The housing at a robot's elbow carries the turning forearm. Datum: forearm axis, x rearward, z up, y across; the elbow axis crosses at x = 0, z = −350.

- Forearm bearings: taper, 200 x 280 x 51, shouldered at x = −175, and 140 x 210 x 45, shouldered at x = 230. The forearm bends them with 21 kNm.
- Elbow: two stub shafts, 110 mm spigots, seated at y = ±150, eight M12 each on 134 mm.
- Rod pin, 60 mm, at x = 625, z = −350; rod end 98 mm wide, 110 kN. The rod folds in under the lever, to 19° from it.
- Forearm drive: a reducer with a 253 mm body and twenty M10 on 290 mm, flange against x = 240, nominally at y = −330. Its 38-tooth pinion drives a 72-tooth wheel, module 6, with 0.55 mm backlash there. Play must come down to 0.05 mm.
- A gear cover closes the rear at x = 275.
- Hose rail: a plate on each side, against y = ±88.9, with two M10 each at x = −88 and 137, z = 158.

Oil inside, coolant mist outside. Build rate: 300 a year.

Four axes meet here, and their seats must keep their places under load. One ductile iron casting holds them all: a barrel round the forearm's bearings, over a hollow block that runs back as the lever to the rod pin. Walls are about 23 mm. Sand cores form the barrel, the block and the rod slot.

The gear play can't be left to boring tolerance. I make the reducer's seat 1 mm longer than round, along the line between the gear centres, and thread a set screw through the wall beside it. Moving the reducer 0.7 mm toward the wheel closes 2 x 0.7 x tan 20° = 0.51 mm of the 0.55. Its twenty screws then hold it.

The lever is 194 mm wide, with a 98.4 mm slot for the rod end. Its pin bores are 62 and 58 mm, so a stepped pin enters freely. The elbow hubs stand out to 150 mm a side. The rear rim is milled flat at x = 275, round both gears, for the cover.

The model, in CadQuery:

```python
"""Arm housing."""

import math
import cadquery as cq

NEAR, FAR, DOWN, FRONT, REAR = (cq.Vector(*v) for v in ((0, -1, 0), (0, 1, 0), (0, 0, -1), (-1, 0, 0), (1, 0, 0)))
SIDES = (NEAR, FAR)
ORIGIN = cq.Vector(0, 0, 0)


class Holes:
    def __init__(self, points, way, d, depth, tapped=False, reamed=False):
        self.points, self.way, self.d, self.depth = points, way, d, depth
        self.tapped, self.reamed = tapped, reamed


class Bore:
    def __init__(self, name, at, way, d, depth, inner=None, lead=0):
        self.name, self.at, self.way, self.d = name, at, way, d
        self.depth, self.inner, self.lead = depth, inner, lead


class Facing:
    def __init__(self, name, at, way, d, inner):
        self.name, self.at, self.way, self.d, self.inner = name, at, way, d, inner


class Track:
    def __init__(self, name, start, end, width, height):
        self.name, self.start, self.end, self.width, self.height = name, start, end, width, height


def on_face(at, way):
    """The place of a piece whose z points along way."""
    return cq.Plane(origin=at, xDir=(0, 1, 0) if abs(way.x) > 0.1 else (1, 0, 0), normal=way)


def spaced(count):
    return tuple((k + 0.5) * 360 / count for k in range(count))


def ring(at, way, circle, angles):
    """Points on a bolt circle: so many, evenly spaced, or at these angles."""
    plane = on_face(at, way)
    turns = [math.radians(a) for a in (spaced(angles) if isinstance(angles, int) else angles)]
    return [plane.toWorldCoords((circle / 2 * math.cos(a), circle / 2 * math.sin(a), 0)) for a in turns]


def corners(*points):
    """The belt that rounds the corners (u, v, radius) of an anticlockwise polygon."""
    circles = []
    for before, (u, v, r), after in zip(points[-1:] + points[:-1], points, points[1:] + points[:1]):
        a, b = (cq.Vector(u - before[0], v - before[1]).normalized(), cq.Vector(after[0] - u, after[1] - v).normalized())
        turn = a.cross(b).z
        centre = cq.Vector(u, v) + (b - a) * (r / abs(turn))
        circles.append((centre.x, centre.y, math.copysign(r, turn)))
    return tuple(circles)


def oblong(length, width, corner):
    return tuple((su * (length / 2 - corner), sv * (width / 2 - corner), corner) for su, sv in ((-1, -1), (1, -1), (1, 1), (-1, 1)))


def gauge_seat(at, way, depth=10):
    """A seat for a calibration pin. The pins on the two links of an axis lie in one plane when it stands at 0."""
    return Holes([cq.Vector(*at)], way, 6, depth, reamed=True)


def at_y(y, points):
    return [cq.Vector(x, y, z) for x, z in points]


STOCK = 3  # on every machined face of a casting
DRAFT = 1.5
LEAD = 1  # lead-in chamfers
TAP_OUT = 3.5  # a tap runs this far past the end of a through hole
PITCH = {3: 0.5, 4: 0.7, 5: 0.8, 6: 1, 8: 1.25, 10: 1.5, 12: 1.75, 16: 2, 20: 2.5}
CLEAR = {3: 3.4, 4: 4.5, 5: 5.5, 6: 6.6, 8: 9, 10: 11, 12: 13.5, 16: 17.5, 20: 22}
CLAMP_HOLE = 9
SPIGOT_PLAY = 0.1
SEAT_GRIP = 0.03  # the seats of outer rings are N7
CRANK = 625
ELBOW_OFFSET = 350
REDUCER_BODY, REDUCER_FLANGE, REDUCER_CIRCLE, REDUCER_COUNT, REDUCER_SCREW = 253, 315, 290, 20, 10  # cycloidal reducer 139:1, 9.3 kNm in starting and holding
ROD_BEARING_BORE = 60  # sealed cylindrical roller bearing SL04 5012, 60 x 95 x 46
FRONT_BEARING_OUTER = 280  # taper roller bearing 32940, 200 x 280 x 51
REAR_BEARING_OUTER = 210  # taper roller bearing 32028, 140 x 210 x 45
SLOT_WIDTH, PIN_D, PIN_STEP = 98.4, ROD_BEARING_BORE, 2  # the rod pins are stepped, so that each seat passes freely to its own bore
PIN_CIRCLE = 80
LEVER_SCOOP = corners((345, -480, 4), (550, -480, 10), (550, -306, 10))
SCOOP_HALF = 45


def pin_seats(at, half):
    """The far and the near lug's bore for a rod pin."""
    lug = half - SLOT_WIDTH / 2 + STOCK + 2
    return [Bore("ROD PIN SEAT", at + FAR * half, FAR, PIN_D + PIN_STEP, lug, None, LEAD), Bore("ROD PIN SEAT", at + NEAR * (half - lug + 1), FAR, PIN_D - PIN_STEP, lug)]


HOUSING_FRONT, PLATE_FRONT, HOUSING_REAR, HOUSING_WALL = -240, 240, 275, 23
BARREL = ((-243, 172), (-208, 172), (-196, 162), (150, 160), (245, 153))  # x, radius
BARREL_ROOM = ((-180, 125), (-155, 125), (-140, 137), (150, 137), (208, 132), (217, 124), (217, 95), (240, 95))
BLOCK_OUTLINE = ((-205, -150, 20), (0, -ELBOW_OFFSET, 116), (CRANK, -ELBOW_OFFSET, 84), (262, -228, -40), (200, -110, 20), (-185, -110, 20))
BLOCK_ROOM = ((-170, -150, 15), (0, -ELBOW_OFFSET, 92), (415, -352, 58), (255, -228, -62), (180, -120, 15))
BLOCK_HALF, HUB_HALF, PAD_HALF, PAD_TOP = 97, 150, 88.9, 176
ELBOW_AT, LEVER_AT = cq.Vector(0, 0, -ELBOW_OFFSET), cq.Vector(CRANK, 0, -ELBOW_OFFSET)
MODULE_4, PINION_TEETH, WHEEL_TEETH = 6, 38, 72
DRIVE_4 = NEAR * (MODULE_4 * (PINION_TEETH + WHEEL_TEETH) / 2)
GEAR_CASE = ((0, 0, 260), (DRIVE_4.y, 0, 176))  # y, z
SEAT_4, MESH_TRAVEL = DRIVE_4 + FAR * 0.4, (CLEAR[REDUCER_SCREW] - REDUCER_SCREW) / 2
MESH_SCREW = DRIVE_4 + cq.Vector((PLATE_FRONT + HOUSING_REAR) / 2, (SPIGOT_PLAY - REDUCER_BODY) / 2, 0)
GEAR_COVER_SCREWS = [*ring(ORIGIN, REAR, 490, (-100, -60, -20, 20, 60, 100)), *ring(DRIVE_4, REAR, 324, (108, 153, 207, 252))]
COVER_DOWELS, DOWEL_BUSH = (GEAR_COVER_SCREWS[0], GEAR_COVER_SCREWS[5]), (12, 9, 14)  # bushes round two screws centre the cover's seal; the cover takes the second in a slot
FRONT_CUP, REAR_CUP = -175, 230  # the bearings' shoulders
ELBOW_SPIGOT = 110
ELBOW_CIRCLE = 134
HOUSING_CLIP = cq.Vector(10, -BLOCK_HALF, -190)
BRACKET_SCREWS = ((-88, 158), (137, 158))
HOUSING_PADS, PAD_HEIGHT = ((-70, -205), (262, -392)), 4  # round pads on both sides of the block
LEVER_BEVEL, LEVER_BEVEL_AT, LEVER_BEVEL_ANGLE, LEVER_RECESS = (300, 180), cq.Vector(425, 0, -330), 9, 104  # along the lever's upper edges, and round its pin
HOUSING_SEATS = [
    *[seat for side in SIDES for seat in (
        Facing("HUB FACE", ELBOW_AT + side * HUB_HALF, side, 196, ELBOW_SPIGOT - 10),
        Bore("ELBOW SHAFT SEAT", ELBOW_AT + side * HUB_HALF, side, ELBOW_SPIGOT, 74, None, LEAD))],
    *pin_seats(LEVER_AT, BLOCK_HALF),
    Track("ROD SLOT", LEVER_AT + cq.Vector(-105, 0, -115), LEVER_AT + cq.Vector(-105, 0, 100), SLOT_WIDTH, 195),
    Facing("FRONT FACE", REAR * HOUSING_FRONT, FRONT, 400, FRONT_BEARING_OUTER - 10),
    Bore("FRONT BEARING SEAT", REAR * HOUSING_FRONT, FRONT, FRONT_BEARING_OUTER - SEAT_GRIP, FRONT_CUP - HOUSING_FRONT, 240, LEAD),
    *[Track("COVER FACE", cq.Vector(HOUSING_REAR, -360, side * 118), cq.Vector(HOUSING_REAR, -50, side * 198), 125, 20) for side in (-1, 1)],
    Track("COVER FACE", cq.Vector(HOUSING_REAR, -225, -150), cq.Vector(HOUSING_REAR, -225, 150), 125, 20),
    Facing("COVER FACE", REAR * HOUSING_REAR, REAR, 524, REAR_BEARING_OUTER - 10),
    Facing("COVER FACE", REAR * HOUSING_REAR + DRIVE_4, REAR, 360, REDUCER_BODY - 10),
    Bore("REAR BEARING SEAT", REAR * HOUSING_REAR, REAR, REAR_BEARING_OUTER - SEAT_GRIP, HOUSING_REAR - REAR_CUP, 180, LEAD),
    *[Bore("REDUCER SEAT", REAR * HOUSING_REAR + SEAT_4 + side * MESH_TRAVEL, REAR, REDUCER_BODY, HOUSING_REAR - PLATE_FRONT + 5, None, LEAD) for side in SIDES],
    Facing("REDUCER FACE", REAR * PLATE_FRONT + DRIVE_4, FRONT, REDUCER_FLANGE + 3, REDUCER_BODY - 10)]
HOUSING_HOLES = dict(
    reducer=Holes(ring(REAR * PLATE_FRONT + SEAT_4, FRONT, REDUCER_CIRCLE, REDUCER_COUNT), FRONT, 10, 22, True),
    harness=Holes([HOUSING_CLIP], NEAR, 8, 14, True),
    key_way=Holes([MESH_SCREW + NEAR * 50], NEAR, CLEAR[10], 24),
    mesh=Holes([MESH_SCREW + NEAR * 25], NEAR, 10, 25 + TAP_OUT, True),
    gauge_3=gauge_seat((0, BLOCK_HALF, -200), FAR),
    gauge_4=gauge_seat((-225, 0, -BARREL[0][1]), DOWN),
    pin=Holes(ring(LEVER_AT + FAR * BLOCK_HALF, FAR, PIN_CIRCLE, 3), FAR, 8, 15, True),
    cover=Holes([p + REAR * HOUSING_REAR for p in GEAR_COVER_SCREWS], REAR, 8, HOUSING_REAR - PLATE_FRONT + STOCK + TAP_OUT, True),
    dowels=Holes([p + REAR * HOUSING_REAR for p in COVER_DOWELS], REAR, DOWEL_BUSH[0], DOWEL_BUSH[2] / 2 + 1, reamed=True),
    **{f"elbow {k}": Holes(ring(ELBOW_AT + side * HUB_HALF, side, ELBOW_CIRCLE, 8), side, 12, 28, True) for k, side in enumerate(SIDES)},
    **{f"bracket {k}": Holes(at_y(side.y * PAD_HALF, BRACKET_SCREWS), side, 10, 20, True) for k, side in enumerate(SIDES)},
    **{f"clamp {k}": Holes(at_y(side.y * (BLOCK_HALF + PAD_HEIGHT), HOUSING_PADS), side, CLAMP_HOLE, 34) for k, side in enumerate(SIDES)})


def belt(work, circles, inset=0):
    """The arcs and straights of a belt laid round these circles, drawn in by inset."""
    wheels = [(cq.Vector(u, v), r - inset) for u, v, r in circles]
    straights = []
    for (a, ra), (b, rb) in zip(wheels, wheels[1:] + wheels[:1]):
        along, lean = (b - a).normalized(), (ra - rb) / (b - a).Length
        normal = along * lean + cq.Vector(along.y, -along.x) * math.sqrt(1 - lean * lean)
        straights.append((a + normal * ra, b + normal * rb))
    outline = work.moveTo(straights[0][0].x, straights[0][0].y)
    for (_, off), (on, _) in zip(straights, straights[1:] + straights[:1]):
        outline = outline.lineTo(off.x, off.y).tangentArcPoint((on.x, on.y), relative=False)
    return outline.close()


def both_ways(outline, half, edge=0, inset=0, at=ORIGIN, draft=DRAFT):
    """A drafted body that is parted at y = 0."""
    body = belt(cq.Workplane("XZ", origin=at), outline, inset).extrude(half, taper=draft)
    if edge:
        body = body.faces("<Y").edges().fillet(edge)
    return body.mirror("XZ", union=True)


def boss(d, at, way, height, draft):
    """A round boss that stands on `at` and rises along way, with draft."""
    top = d / 2 - height * math.tan(math.radians(draft))
    return cq.Workplane(obj=cq.Solid.makeCone(d / 2, top, height, at, way))


def spun(profile):
    """A body of revolution about z from (radius, z) corners."""
    return cq.Workplane("XZ").polyline(profile).close().revolve(360, (0, 0, 0), (0, 1, 0)).val()


def barrel(rows):
    """A solid of revolution about x from (x, radius) corners."""
    return cq.Workplane("XY").polyline([(rows[0][0], 0), *rows, (rows[-1][0], 0)]).close().revolve(360, (0, 0, 0), (1, 0, 0))


def peg(at, way, d, length):
    return cq.Solid.makeCylinder(d / 2, length, at, way)


def seat_cut(seat):
    """What the mill takes away for a seat."""
    if isinstance(seat, Track):
        run = seat.end - seat.start
        return belt(cq.Workplane("YZ", origin=seat.start), ((0, 0, seat.width / 2), (run.y, run.z, seat.width / 2))).extrude(seat.height)
    r = seat.d / 2
    if isinstance(seat, Bore):
        mouth = [(r, -seat.lead), (r + seat.lead + 0.5, 0.5)] if seat.lead else [(r, 0.5)]
        profile = [(0, -seat.depth), (r, -seat.depth), *mouth, (0, 0.5)]
    else:
        inner, top = seat.inner / 2, 4 * STOCK
        profile = [(inner, 0), (r, 0), (r, top), (inner, top)]
    return spun(profile).moved(cq.Location(on_face(seat.at, seat.way)))


def cored(seats):
    """The sand that leaves each bore with stock on its wall and floor."""
    return [peg(s.at + s.way * (STOCK + 2), s.way * -1, s.d - 2 * STOCK, s.depth + 2 + (0 if s.inner else STOCK + 2.5)) for s in seats if isinstance(s, Bore)]


def tap_drill(d):
    return round(d - PITCH[d] + 0.01, 1)


def ream_drill(d):
    return d - (0.2 if d <= 13 else 0.5)


def hole_cut(holes):
    """One hole. A blind thread has three pitches of tap drill and the drill's point under it."""
    r = holes.d / 2
    if holes.tapped:
        core, deep = tap_drill(holes.d) / 2, holes.depth + 3 * PITCH[holes.d]
        return spun([(0, 1), (r, 1), (r, -holes.depth), (core, -holes.depth), (core, -deep), (0, -deep - 0.6 * core)])
    if holes.reamed:
        core = ream_drill(holes.d) / 2
        return spun([(0, 1), (r, 1), (r, -holes.depth - 1), (core, -holes.depth - 1), (0, -holes.depth - 1 - 0.6 * core)])
    return spun([(0, 1), (r, 1), (r, -holes.depth - 1), (0, -holes.depth - 1 - 0.6 * r)])


def drill(body, patterns):
    tools = [tool.moved(cq.Location(on_face(point, holes.way))) for holes in patterns.values() for tool in [hole_cut(holes)] for point in holes.points]
    return body.cut(cq.Workplane().newObject(tools))


def arm_housing_skin():
    bevels = (
        belt(cq.Workplane("XZ"), oblong(*LEVER_BEVEL, 8))
        .extrude(16, taper=-40)
        .rotate((0, 0, 0), (1, 0, 0), -LEVER_BEVEL_ANGLE)
        .translate(LEVER_BEVEL_AT + NEAR * BLOCK_HALF)
        .mirror("XZ", union=True)
    )
    skin = (
        both_ways(BLOCK_OUTLINE, BLOCK_HALF, 14)
        .cut(bevels)
        .cut(boss(LEVER_RECESS, LEVER_AT + NEAR * (BLOCK_HALF - PAD_HEIGHT), NEAR, 2 * PAD_HEIGHT, -30))
        .union(barrel(BARREL))
    )
    for side in SIDES:
        skin = skin.union(boss(232 - 2 * 4, ELBOW_AT + side * (BLOCK_HALF - 15), side, HUB_HALF + STOCK - BLOCK_HALF + 15, 22))
    skin = (
        skin.union(both_ways(oblong(380, 90, 12), PAD_HALF, 5, at=cq.Vector(-10, 0, PAD_TOP - 45)))
        .union(belt(cq.Workplane("YZ", origin=REAR * (PLATE_FRONT - STOCK)), GEAR_CASE).extrude(HOUSING_REAR - PLATE_FRONT + 2 * STOCK))
        .union(both_ways(oblong(50, 56, 10), 140, 5, at=cq.Vector(-208, 0, -128)))  # stands out low on both sides of the barrel's front
    )
    for x, z, high in ((-180, 57, 22), (-222, 0, 37)):
        skin = skin.union(boss(28, cq.Vector(x, -140, z), NEAR, high, 5).faces("<Y").edges().fillet(2))
    for side in SIDES:
        for p in at_y(side.y * (BLOCK_HALF - PAD_HEIGHT), HOUSING_PADS):
            skin = skin.union(boss(32, p, side, 2 * PAD_HEIGHT, 10))
    return skin


def arm_housing_cores():
    room = (
        both_ways(BLOCK_ROOM, BLOCK_HALF - HOUSING_WALL, 8)
        .cut(peg(FRONT * 300, REAR, 316, 600))
        .cut(both_ways(LEVER_SCOOP, BLOCK_HALF, inset=-18, draft=0))
    )
    window = cq.Workplane("XZ", origin=(105, 60, -225)).slot2D(130, 70).extrude(-(BLOCK_HALF - 59))  # on the far side
    lever_slot = both_ways(oblong(260, 300, 20), SLOT_WIDTH / 2 - STOCK, 10, at=LEVER_AT + REAR * 5)
    return [barrel(BARREL_ROOM), room, window, lever_slot, both_ways(LEVER_SCOOP, SCOOP_HALF, draft=0), *cored(HOUSING_SEATS)]


housing = arm_housing_skin()
for core in arm_housing_cores():
    housing = housing.cut(core)
for seat in HOUSING_SEATS:
    housing = housing.cut(seat_cut(seat))
housing = drill(housing, HOUSING_HOLES)

result = housing
```
